In a robot reducer, this shaft is turned by a gear and moves two discs in opposite orbits of 1.3 mm. Heights are from its lower end.

- Tapered bearings, 15 mm bore, 11 mm wide, pressed on at 0 to 11 and 33 to 44.
- 1 mm washers, 18.2 mm bore, at 11 to 12 and 32 to 33.
- Discs at 12 to 22 and 22 to 32, on rollers of 5 mm that run directly on the shaft inside 36 mm bores.
- Gear, 7 mm wide, at 52 to 59, on a 14 x 12 x 1 spline (JIS D 2001) between 14 mm circlips.
- Two of these shafts carry the same discs, and one pinion drives both their gears, so the spline's teeth must stand at the same angle to the eccentrics on every shaft.
- Peak: 16 N m from the gear, about 12 kN from a disc. Speed 600 rpm.
- 12,000 a year.

With 5 mm rollers in a 36 mm bore, the eccentrics are 26 mm, offset 1.3 mm to opposite sides. They are raceways, so the shaft is 16MnCr5, case-hardened and ground. It is forged first, then turned on three axes.

A 22 mm neck, 1.2 mm wide, separates the eccentrics. An 18 mm collar stands out 1 mm beyond each; it centres the washers and stops the bearings. The journals are 15.015 mm for the press fit.

The spline's teeth are hobbed, with one in line with the lower eccentric. The hob, at most 26 mm in diameter so that it spares the upper bearing's seat, runs out over an 11 mm neck just below their roots. That is the thinnest section in torsion: 16 N m gives 61 MPa there. Two grooves hold the gear's circlips. Centre holes of 60 degrees in both ends locate the shaft for turning and grinding.

The model, in CadQuery:

```python
"""Crankshaft, with its lower end at z = 0. BAND_BOTTOM, BAND_TOP, COVER_TOP, CRANK_BOTTOM and PLANET_BOTTOM count from a face of the reducer 14 mm below that end."""

from math import acos, cos, degrees, pi, radians, sin, tan
import cadquery as cq

ECCENTRICITY = 1.3
BAND_WIDTH = 20
CHAMFER = 0.5
EDGE_BREAK = 0.3
RELIEF_DEPTH = 0.3
HOUSING_LIFT = 1
BAND_START = 25
FLANGE_HEIGHT = HOUSING_LIFT + BAND_START
COVER_THICKNESS = 19
DRILL_POINT = 140
ECCENTRIC_D = 26
THROW_NECK_D = 22
THROW_NECK_WIDTH = 1.2
COLLAR_D = 18
JOURNAL_D = 15
JOURNAL_PRESS = 0.015
JOURNAL_RELIEF_WIDTH = 1.2
JOURNAL_LEAD = 1  # the upper journal's lead-in, in which the spline's hob runs out
SPLINE_D = 14  # teeth after JIS D 2001, 14 x 12 x 1, a tight fit on the flanks
SPLINE_LENGTH = 12  # at full depth
SPLINE_NECK_D = 11
SPLINE_TEETH = 12
SPLINE_MODULE = 1
SPLINE_SHIFT = 0.8
CRANK_LENGTH = 62
CENTRE_MOUTH_D = 4.25  # DIN 332, A 2 x 4.25
CENTRE_PILOT_D = 2
CENTRE_DEPTH = 4
CENTRE_ANGLE = 60
WASHER_THICKNESS = 1
CONE_WIDTH = 11
SHAFT_CLIP_GROOVE_D = 13.4  # DIN 471, 14 x 1
SHAFT_CLIP_THICKNESS = 1
CLIP_PLAY = 0.1
PRESSURE_ANGLE = 20
PLANET_WIDTH = 7
PLANET_GAP = 1  # under the gear
BAND_BOTTOM = FLANGE_HEIGHT
BAND_TOP = BAND_BOTTOM + BAND_WIDTH
THROW_WIDTH = BAND_WIDTH / 2
COVER_TOP = BAND_TOP + COVER_THICKNESS
JOURNAL_LENGTH = WASHER_THICKNESS + CONE_WIDTH
CRANK_BOTTOM = BAND_BOTTOM - JOURNAL_LENGTH
PLANET_BOTTOM = COVER_TOP + PLANET_GAP
SHAFT_CLIP_GROOVE_WIDTH = SHAFT_CLIP_THICKNESS + CLIP_PLAY
CRANK_GROOVES = [PLANET_BOTTOM - SHAFT_CLIP_GROOVE_WIDTH - CRANK_BOTTOM, PLANET_BOTTOM + PLANET_WIDTH - CRANK_BOTTOM]


def polar(radius, angle):
    return radius * cos(radians(angle)), radius * sin(radians(angle))


def tooth_flank(module, teeth, shift, tip_d, thinning, root_d=None):
    """Radius and angle of points up one involute flank of the tooth on +x."""
    pressure = radians(PRESSURE_ANGLE)
    base = module * teeth / 2 * cos(pressure)
    root = root_d / 2 if root_d else module * (teeth / 2 + shift - 1.25)
    half = (pi / 2 + 2 * shift * tan(pressure) - thinning / module) / teeth + tan(pressure) - pressure
    radii = [root + (tip_d / 2 - root) * k / 6 for k in range(7)]
    rolls = [acos(min(base / radius, 1)) for radius in radii]
    return [(radius, degrees(half - tan(roll) + roll)) for radius, roll in zip(radii, rolls)]


def toothed(teeth, flank):
    """The outline of a gear or spline with a tooth on +x."""
    (root, foot), (tip, land) = flank[0], flank[-1]
    pitch = 360 / teeth
    outline = cq.Workplane("XY")
    for k in range(teeth):
        middle = k * pitch
        outline = (
            outline.spline([polar(radius, middle - angle) for radius, angle in flank])
            .threePointArc(polar(tip, middle), polar(tip, middle + land))
            .spline([polar(radius, middle + angle) for radius, angle in reversed(flank)])
            .threePointArc(polar(root, middle + pitch / 2), polar(root, middle + pitch - foot))
        )
    return outline.close()


def cylinder(diameter, bottom, height, x=0):
    return cq.Workplane("XY", origin=(x, 0, bottom)).circle(diameter / 2).extrude(height)


throws_top = JOURNAL_LENGTH + BAND_WIDTH
journal_top = throws_top + JOURNAL_LENGTH
journal, spline_start = (JOURNAL_D + JOURNAL_PRESS) / 2, CRANK_LENGTH - SPLINE_LENGTH
mouth, pilot = CENTRE_MOUTH_D / 2, CENTRE_PILOT_D / 2
centre_hole = [(0, 0), (mouth, 0), (pilot, (mouth - pilot) / tan(radians(CENTRE_ANGLE / 2))), (pilot, CENTRE_DEPTH), (0, CENTRE_DEPTH + pilot / tan(radians(DRILL_POINT / 2)))]
spline = toothed(SPLINE_TEETH, tooth_flank(SPLINE_MODULE, SPLINE_TEETH, SPLINE_SHIFT, SPLINE_D, 0)).extrude(CRANK_LENGTH)
splined = (
    cylinder(SPLINE_D + 2 * CHAMFER, spline_start, SPLINE_LENGTH)
    .faces(">Z")
    .edges()
    .chamfer(EDGE_BREAK + CHAMFER)
    .intersect(spline)
)

journals = (
    cq.Workplane("XZ")
    .polyline([
        (0, 0),
        (journal - CHAMFER, 0),
        (journal, CHAMFER),
        (journal, journal_top - JOURNAL_LEAD),
        (journal - CHAMFER, journal_top),
        (0, journal_top),
    ])
    .close()
    .revolve(360, (0, 0, 0), (0, 1, 0))
)
throw_height = THROW_WIDTH - THROW_NECK_WIDTH / 2
lower_throw = cylinder(ECCENTRIC_D, JOURNAL_LENGTH, throw_height, ECCENTRICITY).faces("<Z").edges().chamfer(EDGE_BREAK)
upper_throw = cylinder(ECCENTRIC_D, throws_top - throw_height, throw_height, -ECCENTRICITY).faces(">Z").edges().chamfer(EDGE_BREAK)

grooves = (
    cq.Workplane("XZ")
    .pushPoints([(SHAFT_CLIP_GROOVE_D / 2, height) for height in CRANK_GROOVES])
    .rect(journal, SHAFT_CLIP_GROOVE_WIDTH, centered=False)
    .revolve(360, (0, 0, 0), (0, 1, 0))
)
reliefs = (
    cq.Workplane("XZ")
    .pushPoints([(journal - RELIEF_DEPTH, height) for height in (CONE_WIDTH - JOURNAL_RELIEF_WIDTH, throws_top + WASHER_THICKNESS)])
    .rect(journal, JOURNAL_RELIEF_WIDTH, centered=False)
    .revolve(360, (0, 0, 0), (0, 1, 0))
)
lower_centre = cq.Workplane("XZ").polyline(centre_hole).close().revolve(360, (0, 0, 0), (0, 1, 0))
upper_centre = (
    cq.Workplane("XZ")
    .polyline([(r, CRANK_LENGTH - depth) for r, depth in reversed(centre_hole)])
    .close()
    .revolve(360, (0, 0, 0), (0, 1, 0))
)

crank = (
    journals
    .union(cylinder(COLLAR_D, JOURNAL_LENGTH - WASHER_THICKNESS, BAND_WIDTH + 2 * WASHER_THICKNESS))
    .union(cylinder(THROW_NECK_D, JOURNAL_LENGTH + throw_height, THROW_NECK_WIDTH))
    .union(lower_throw)
    .union(upper_throw)
    .union(cylinder(SPLINE_NECK_D, journal_top, spline_start - journal_top))
    .union(splined)
    .cut(grooves)
    .cut(reliefs)
    .cut(lower_centre)
    .cut(upper_centre)
)

result = crank
```
